A small ultra-high-vacuum furnace, built 200 times a year, needs a plate to close the rear of its tantalum jacket, which has a 39.9 mm bore and is fixed to the plate's rim. Three 5 mm support rods pass through at 12.5 mm radius, at 0, 120 and 240 degrees, and the plate must hold them sideways: furnace and charge weigh 10 N, acting 87 mm ahead, and the rods' other hold lies 30 mm ahead, so the plate sees 10 × 57 / 30 = 19 N. Ceramic tubes also pass through freely: 3 mm on the axis, 2.4 mm at 16.8 mm radius and 53 degrees, and two of 4.6 mm at 14.7 mm radius, at -34.4 and -55.6 degrees; 6 mm tantalum posts round the rods are fixed to the front face, and a flat tantalum keeper to the back.

Everything welded to this plate is tantalum, so it is tantalum too; that metal also stands the heat and hardly evaporates in vacuum. A flat disc with holes is quickest to laser-cut from sheet.

The disc is 39.7 mm across, which leaves 0.1 mm all round inside the jacket: close enough to centre it and to weld. At 1 mm thick it is ample for the side load. If one rod took all 19 N, the bearing pressure would be 19 / (5 × 1) = 3.8 MPa.

The rod holes do the locating, so they are drilled and reamed to 5.1 mm, 0.05 mm clear all round. The tube holes only have to let fired ceramic through and stay as cut, 0.3 mm over the tubes. The two 4.6 mm tubes stand 5.4 mm apart, so their 4.9 mm holes leave a web of only 0.5 mm. That is thin for 1 mm sheet and needs care in cutting, but no rod bears on it.

CAD program (CadQuery, mm):

```python
"""Rear plate. Centred on the rods. The jacket is welded flush with its back."""

from math import cos, radians, sin
import cadquery as cq

ROD_R = 12.5
ROD_ANGLES = (0, 120, 240)
JACKET_D = 40.5
JACKET_T = 0.3
JACKET_BORE = JACKET_D - 2 * JACKET_T
SLIP, CUT_PLAY = 0.2, 0.3  # on diameter, in rolled shells and in cut holes
PLATE_D = JACKET_BORE - SLIP
REAR_PLATE_T = 1
REAR_ROD_HOLE = 5.1
FILAMENT_D = 0.7
FILAMENT_R = 15.6
RUN_STEP = 10
LEAD_ANGLE = -45
LEAD_TUBE_D = 4.6
LEAD_TUBE_ANGLES = (LEAD_ANGLE + RUN_STEP, LEAD_ANGLE - RUN_STEP)
LEAD_TUBE_R = FILAMENT_R * cos(radians(RUN_STEP / 2))
TERMINAL_D = 1
MAIN_TUBE_D = 3
LIP_TUBE_D = 2.4
LIP_TC_R, LIP_TC_ANGLE = 16.8, 53


def polar(r, angle):
    return r * cos(radians(angle)), r * sin(radians(angle))


LIP_TC = polar(LIP_TC_R, LIP_TC_ANGLE)
LAP = polar(-(TERMINAL_D + FILAMENT_D) / 2, LEAD_ANGLE)  # the 4.6 mm tubes carry the heating wires' leads, each welded to its wire on the side toward the axis
LEAD_TUBES = [(LAP[0] + x, LAP[1] + y) for x, y in (polar(LEAD_TUBE_R, a) for a in LEAD_TUBE_ANGLES)]
TUBES = [(LIP_TUBE_D, [LIP_TC]), (MAIN_TUBE_D, [(0, 0)]), (LEAD_TUBE_D, LEAD_TUBES)]
REAR_HOLES = [(d + CUT_PLAY, places) for d, places in TUBES]
ROD_PLACES = [polar(ROD_R, a) for a in ROD_ANGLES]
d = PLATE_D
t = REAR_PLATE_T
holes = [*REAR_HOLES, (REAR_ROD_HOLE, ROD_PLACES)]

disc = cq.Workplane("XY").circle(d / 2).extrude(t)
for hole, places in holes:
    disc = disc.cut(cq.Workplane("XY").pushPoints(places).circle(hole / 2).extrude(t))

result = disc
```
